- Small tube inside a plastic spray head. It takes the liquid past the side outlet to an anti-drip valve, so nothing reaches the outlet unless the valve is open.
- Positions along the head's bore, from the supply pipe's axis: the tube's foot stands at 10.5 mm. The bore is 5.94 mm for the first 6.5 mm and must seal there, then 6.05 mm up to 23.5 mm.
- The outlet crosses at 55 mm. Beyond the tube's grip the bore widens to more than 10 mm, and the liquid returns through that space.
- A flat rubber poppet, 9 mm across, closes on the tube's end at 59.5 mm.
- 0.5 L/min at 15 bar, which can push the tube out with up to 42 N.
- Crop chemicals.
- Twenty per cart, so 6,000 a year.

The rubber closes on the tube's end again and again, so that end must stay smooth and hard. Stainless 304 does that in crop chemicals, where a moulded plastic tube this slim could creep loose in its seat.

Precision tube of 6 mm with a 1 mm wall is sawn to 49 mm and chamfered. The 4 mm bore passes 0.5 L/min at 0.7 m/s. Outside it more than 2 mm stays free all round for the liquid's way back.

The foot is plain and 0.06 mm larger than its bore, so it seals by its press fit. Common precision tube can be 0.1 mm under size, which would leave the foot loose, so the tube is ordered ground to 6 mm ± 0.02 mm. A 0.3 mm chamfer on its outer edge leads it in without shaving the plastic. The hold against 42 N comes from a knurl behind the foot, in the 6.05 mm part. Set there, it never scores the sealing length. A plain tube is 0.05 mm loose in that part and only its foot grips, so a diamond knurl runs from 7.5 to 12.5 mm from the foot's end. It is 6.25 mm over its crests, which bite 0.1 mm into the plastic all round. It is rolled after the grinding, with a pin in the bore to keep the thin wall round. Tumbling rounds the end on which the poppet shuts.

CAD program (build123d, mm):

```python
"""Standpipe. Its foot is at z = 0, 10.5 mm from the supply pipe's axis, and the poppet's end is up."""

from build123d import *

STANDPIPE_LEAD = 0.3
STANDPIPE_D = 6
STANDPIPE_WALL = 1
STANDPIPE_FROM = 10.5
STANDPIPE_TO = 59.5
KNURL_D = 6.25  # over its crests; the bore there is 6.05
KNURL_FROM = 7.5  # from the foot's end, clear of the sealing length
KNURL_L = 5
KNURL_ROWS = 8
KNURL_ROUND = 16  # diamonds in a row


def disc(d, plane=Plane.XY, bore=0):
    with BuildSketch(plane) as sketch:
        Circle(d / 2)
        if bore:
            Circle(bore / 2, mode=Mode.SUBTRACT)
    return sketch.sketch


with BuildPart() as pipe:
    extrude(disc(STANDPIPE_D, bore=STANDPIPE_D - 2 * STANDPIPE_WALL), STANDPIPE_TO - STANDPIPE_FROM)
    chamfer(pipe.faces().sort_by(Axis.Z)[0].outer_wire().edges(), STANDPIPE_LEAD)
    row = KNURL_L / KNURL_ROWS
    for k in range(KNURL_ROWS):  # every other row is turned by half a diamond's step
        diamond = Pos(0, 0, KNURL_FROM + (k + 0.5) * row) * Rot(45, 0, 0)
        with Locations(Rot(0, 0, k % 2 * 180 / KNURL_ROUND)), PolarLocations(KNURL_D / 2 - 0.25, KNURL_ROUND), Locations(diamond):
            Box(0.5, row / 2 ** 0.5, row / 2 ** 0.5)

result = pipe.part
```
